A user sets a straightener's heat with the thumb, on a wheel whose edge shows at the side of the handle. The wheel turns a small potentiometer through 270°, and eight settings must be readable from above on the side toward the thumb.

Datum: the wheel's axis and its underside. The handle's flank is 9.2 mm from the axis, and the wheel should stand out by 1 mm or more. Its slot is 10.9 mm in radius, with a roof 4.1 mm above the datum. Toward the thumb an arch is cut through the roof, 14.5 mm wide at the flank and reaching in to 4.8 mm from the axis. From the roof hang two 2 mm pegs, ending 2 mm above the datum: one on the axis, and one 3.5 mm from it, on the side away from the thumb, to end the travel.

The potentiometer's D-shaped hole, 4 mm across with its flat 1 mm from the centre, lies 1.8 to 4 mm below the datum. It and the board around it are at mains voltage. 100,000 a year.

Because the wheel links a finger to a live potentiometer, wheel and shaft are one piece of flame-retardant polycarbonate with no metal in it. It is injection moulded.

The rim is 10.5 mm in radius, so it stands 1.3 mm out of the flank, and 3.8 mm thick, 0.3 mm under the roof. Forty-four small flutes give the thumb hold. The figures 1 to 8, 3 mm high and 2 mm wide, are sunk 0.25 mm in the top, spread over 270°. Plain ticks would be all alike, and the roof's arch shows only one or two at a time, so the user couldn't tell which of the eight settings is on. The figures' heads point to the axis, so that they are upright when seen from the thumb's side. They rise as the wheel is turned clockwise, seen from above, and the board's designer is asked to wire the potentiometer so that the heat rises that way too.

A central hole runs on the first peg. Round it, an arc groove 2.4 mm wide takes the second. The groove's centre line spans 264°, and the play at its ends makes up the 270°, so the peg ends the turn. The D-shaft is 4 mm long, with 0.06 mm of play. The underside is cored by 2 mm between groove and rim, to avoid a thick lump.

CAD program (CadQuery, mm):

```python
"""Thumbwheel."""

import math
import cadquery as cq

DRAFT = 1
BOARD_TOP = -11.8
WHEEL_R = 10.5
WHEEL_Z = -7.8
WHEEL_T = 3.8
WHEEL_RIBS = 44
WHEEL_TURN = 270
FIGURE = (3, 2, 0.4, 0.25)  # height, width, stroke, depth
FIGURES = ("i", "abged", "abgcd", "fgbc", "afgcd", "afgecd", "abc", "abcdefg")  # 1 to 8, one for every 25 K, by their strokes
STROKES = {  # middle (x, y) and half run (x, y), in half widths and half heights
    "a": (0, 1, 1, 0),
    "b": (1, 0.5, 0, 0.5),
    "c": (1, -0.5, 0, 0.5),
    "d": (0, -1, 1, 0),
    "e": (-1, -0.5, 0, 0.5),
    "f": (-1, 0.5, 0, 0.5),
    "g": (0, 0, 1, 0),
    "i": (0, 0, 0, 1),
}
SHAFT_D = 4
SHAFT_FLAT = 3
PEG_R = 3.5
GROOVE_W = 2.4
GROOVE_ARC = WHEEL_TURN - 6


def polar(radius, angle):
    return radius * math.cos(math.radians(angle)), radius * math.sin(math.radians(angle))


def d_shape(play):
    r = SHAFT_D / 2 - play
    flat = SHAFT_FLAT - play - SHAFT_D / 2
    y = math.sqrt(r**2 - flat**2)
    return cq.Workplane("XY").moveTo(flat, -y).threePointArc((-r, 0), (flat, y)).close()


def figure(strokes):
    """A figure to sink in the top, on the thumb's side, with its head to the axis."""
    height, width, line, depth = FIGURE
    half_w, half_h = (width - line) / 2, (height - line) / 2
    body = cq.Workplane("XY", origin=(0, 1.2 + height / 2 - WHEEL_R, WHEEL_T - depth))
    for x, y, run_x, run_y in [STROKES[stroke] for stroke in strokes]:
        body = body.moveTo(half_w * x, half_h * y).rect(2 * half_w * run_x + line, 2 * half_h * run_y + line).extrude(depth)
    return body


def make_thumbwheel():
    """A fluted rim, and figures that show in the roof's arch; the second peg runs in the arc groove and ends the turn."""
    wheel = cq.Workplane("XY").circle(WHEEL_R).extrude(WHEEL_T, taper=DRAFT)
    ribs = (
        cq.Workplane("XY")
        .polarArray(WHEEL_R + 0.1, 180 / WHEEL_RIBS, 360, WHEEL_RIBS)
        .circle(0.9 / 2)
        .extrude(WHEEL_T, taper=-DRAFT)
    )
    for k, strokes in enumerate(FIGURES):
        turn = WHEEL_TURN * (k / (len(FIGURES) - 1) - 0.5)
        wheel = wheel.cut(figure(strokes).rotate((0, 0, 0), (0, 0, 1), turn))
    # cored from below
    core = cq.Workplane("XY").circle(WHEEL_R - 2).circle(PEG_R + GROOVE_W).extrude(WHEEL_T - 1.8)

    inner, outer = PEG_R - GROOVE_W / 2, PEG_R + GROOVE_W / 2
    start, end = 90 - GROOVE_ARC / 2, 90 + GROOVE_ARC / 2
    groove = (
        cq.Workplane("XY", origin=(0, 0, 1.7))
        .moveTo(*polar(outer, start))
        .threePointArc((0, outer), polar(outer, end))
        .tangentArcPoint(polar(inner, end), relative=False)
        .threePointArc((0, inner), polar(inner, start))
        .tangentArcPoint(polar(outer, start), relative=False)
        .close()
        .moveTo(0, 0)
        .circle(1.2)
        .extrude(WHEEL_T)
    )
    shaft = d_shape(0.06).extrude(BOARD_TOP - WHEEL_Z)
    return wheel.cut(ribs).cut(core).cut(groove).union(shaft)


result = make_thumbwheel()
```
